This turning cover closes a wheel motor on the bracket side, carries one bearing and clamps the tyre. It comes off for tyre changes, bringing its bearing along. Heights in mm are from the housing's rim.

- Housing: bore 115, 4.7 deep, its mouth opening to 116 over the first 1.4; below it a steel ring and magnets, from 5 under the rim; six M3 threads on a 121 circle.
- Tyre: bead under the cover out to radius 68; it stands 0.5 above the rim until clamped.
- Bearing: 47 outside, 7 wide, at 4.5 to 11.5.
- Fixed shaft: 35 across, up to the bracket face at 18.8. The cover slides over it and must not touch the bracket.
- Winding inside: up to 2.7 at radius 43.
- Loads: 1,385 N across the bearing, 680 N along the axis.
- Keep out dust and splashes at housing and shaft.
- 3,000 a year.

The cover is forged in 6061 and aged to T6. Strength matters most at the screws: only 2.3 mm of metal lies under their counterbored heads. Three of the six holes are also tapped M4 × 0.5 there, so that screws can jack the cover off, and a casting's threads would be weaker.

A spigot with 0.04 mm of play a side centres the cover. It is turned in one chucking with the bearing seat, which keeps the bearing in line with the housing. An O-ring groove leaves 1.2 mm to the housing's bore, which squeezes a 1.5 mm cord by 20%.

The bearing sits 0.02 mm tight in a boss with a 5 mm wall, between a shoulder and a snap-ring groove, so it leaves with the cover. Outside it is a 42 mm seat for a lip seal. The opening clears the shaft by 0.3 mm a side.

The roof is 5 mm thick, cones down over the winding and stops 1.8 mm short of the bracket. Inner walls have 7° of forging draft.

CAD program (CadQuery, mm):

```python
"""Cover. z = 0 is the housing's closed side; its rim, from which the brief measures, is at z = 47.5."""

from math import radians, tan
import cadquery as cq

BREAK, LEAD = 0.3, 0.5  # a broken edge, a lead-in
TYRE_W = 44
TYRE_Z = 30
SIDE_HIGH = TYRE_Z + TYRE_W / 2
RIM_R, CONE_R, FLAT_R, COVER_Z, BLEND = 68, 64.2, 38, 64.5, 3
SCREWS = 6
SCREW_R = 60.5
SCREW_CLEAR = 3.6
COUNTERBORE_D = 6
SCREW_Z = 49.8
OPENING_R = 17.8
LIP_T = 4.5
RIM_Z = SIDE_HIGH - LIP_T
JACKS = 3
JACK_D = 4
SPIGOT_R, SPIGOT_IN_R, SPIGOT_Z, SPIGOT_PLAY = 57.5, 53, 42.8, 0.04
ORING_Z = 45.3
GLAND_W = 2
GLAND_DEPTH = 1.2
COVER_WALL, BOSS_R, BOSS_Z, FORGE_DRAFT = 5, 28.5, 48.5, 7
BIG = (35, 47, 7)
BIG_Z = 52
SEAL = (35, 42, 4)
SNAP_RING, SNAP_GROOVE_W = (43.6, 48.2, 1.5), 1.6  # SB47
BIG_FIT = 0.02  # the cover's seat takes this, within 0.008, inside N7: a C3 bearing's play bears no more
SEAL_Z = BIG_Z + BIG[2]
SEAL_TOP = SEAL_Z + SEAL[2] + BREAK


def slope(angle):
    return tan(radians(angle))


def outline(corners):
    """A sketch through (u, v) corners; a third number rounds that corner."""
    points = [c[:2] for c in corners]
    sketch = cq.Sketch().polygon(points + points[:1])
    for u, v, radius in (c for c in corners if len(c) == 3):
        sketch = sketch.vertices(cq.selectors.NearestToPointSelector((u, v, 0))).fillet(radius).reset()
    return sketch


COVER_OUTSIDE = [(OPENING_R + BREAK, COVER_Z), (FLAT_R, COVER_Z, BLEND), (CONE_R, SIDE_HIGH, BLEND), (RIM_R - BREAK, SIDE_HIGH),
                 (RIM_R, SIDE_HIGH - BREAK), (RIM_R, RIM_Z + LEAD), (RIM_R - LEAD, RIM_Z)]
_spigot, _seat = SPIGOT_R - SPIGOT_PLAY, (BIG[1] - BIG_FIT) / 2
COVER_SPIGOT = [(_spigot, RIM_Z), (_spigot, ORING_Z + GLAND_W / 2), (SPIGOT_R - GLAND_DEPTH, ORING_Z + GLAND_W / 2),
                (SPIGOT_R - GLAND_DEPTH, ORING_Z - GLAND_W / 2), (_spigot, ORING_Z - GLAND_W / 2), (_spigot, SPIGOT_Z + BREAK), (_spigot - BREAK, SPIGOT_Z)]
_ceiling, _eaves = COVER_Z - COVER_WALL, SIDE_HIGH + 0.5
COVER_HOLLOW = [(SPIGOT_IN_R, SPIGOT_Z), (SPIGOT_IN_R - (_eaves - SPIGOT_Z) * slope(FORGE_DRAFT), _eaves, BLEND), (FLAT_R - 1, _ceiling, BLEND),
                (BOSS_R + (_ceiling - BOSS_Z) * slope(FORGE_DRAFT), _ceiling, BLEND), (BOSS_R, BOSS_Z)]
COVER_BORE = [(_seat + BREAK, BOSS_Z), (_seat, BOSS_Z + 2 * BREAK), (_seat, BIG_Z - SNAP_GROOVE_W), (SNAP_RING[1] / 2, BIG_Z - SNAP_GROOVE_W),
              (SNAP_RING[1] / 2, BIG_Z), (_seat, BIG_Z), (_seat, SEAL_Z), (SEAL[1] / 2 + BREAK, SEAL_Z), (SEAL[1] / 2, SEAL_Z + 2 * BREAK),
              (SEAL[1] / 2, SEAL_TOP), (OPENING_R, SEAL_TOP), (OPENING_R, COVER_Z - BREAK)]

cover = (
    cq.Workplane("XZ")
    .placeSketch(outline(COVER_OUTSIDE + COVER_SPIGOT + COVER_HOLLOW + COVER_BORE))
    .revolve(360, (0, 0, 0), (0, 1, 0))
    .copyWorkplane(cq.Workplane("XY", origin=(0, 0, COVER_Z)))
    .polarArray(SCREW_R, 0, 360, SCREWS)
    .cboreHole(SCREW_CLEAR, COUNTERBORE_D, COVER_Z - SCREW_Z)
    .polarArray(SCREW_R, 0, 360, JACKS)
    .hole(JACK_D)
)

result = cover
```
